The cast base of a robot is open underneath, and its wiring room needs closing against dust and splashed coolant. Design the closure.

The base's underside has a round recess, 524 mm across and 7 deep, round an opening of 484. Eight M6 threads, 12 deep, lie in the recess on a 504 circle, the first at 22.5° from x. The base stands on flat beams, so nothing may protrude below.

The closure also carries things inside the room, each held by M6 screws from above. Measured from the robot's vertical axis, these are a cable clamp's stand at (-30, 78) and (30, 78), an earth lug at (-85, -90), and a cable clip at (165, -10). The earth lug needs a conducting surface. Loads are only those of cables being twisted. 60 a year.

This is a flat lid that must also hold threads. I laser-cut it as a disc from 6 mm S235 sheet. Six millimetres give the M6 screws a full diameter of thread without weld nuts, and leave the lid 1 mm inside the 7 mm recess.

The disc is 523 across, so it drops into the recess with 0.5 mm all round and rests on a 20 mm wide ledge. Its eight fixing holes are countersunk from below to 13.5 mm. The heads lie flush, and 2.5 mm of plate stays under each cone.

The four inner holes are tapped right through, at the places of the stand, lug and clip. Zinc plating rather than paint protects the steel, because zinc conducts, and paint would insulate the earth lug.

Bare steel on iron, with screws 198 mm apart, would let coolant in. So a bead of liquid gasket goes round the ledge, inside the ring of fixing screws, and locking compound seals the screws in the four through threads. The fixing screws go in dry, since they earth the lid to the base.

CAD program (CadQuery, mm):

```python
"""Base floor."""

import cadquery as cq

CLEAR = {3: 3.4, 4: 4.5, 5: 5.5, 6: 6.6, 8: 9, 10: 11, 12: 13.5, 16: 17.5, 20: 22}

FLOOR_R = 262
FLOOR_THICK = 6
EARTH_AT = (-85, -90)
LEAD_CLIP_AT = (165, -10)
STAND_HOLES = [(-30, 78), (30, 78)]

result = (
    cq.Workplane("XY")
    .circle(FLOOR_R - 0.5)
    .extrude(FLOOR_THICK)
    .faces("<Z")
    .workplane(origin=(0, 0, 0))
    .polarArray(504 / 2, 22.5, 360, 8)
    .cskHole(CLEAR[6], 13.5, 90)
    .faces(">Z")
    .workplane(origin=(0, 0, 0))
    .pushPoints([EARTH_AT, LEAD_CLIP_AT, *STAND_HOLES])
    .hole(6)
)
```
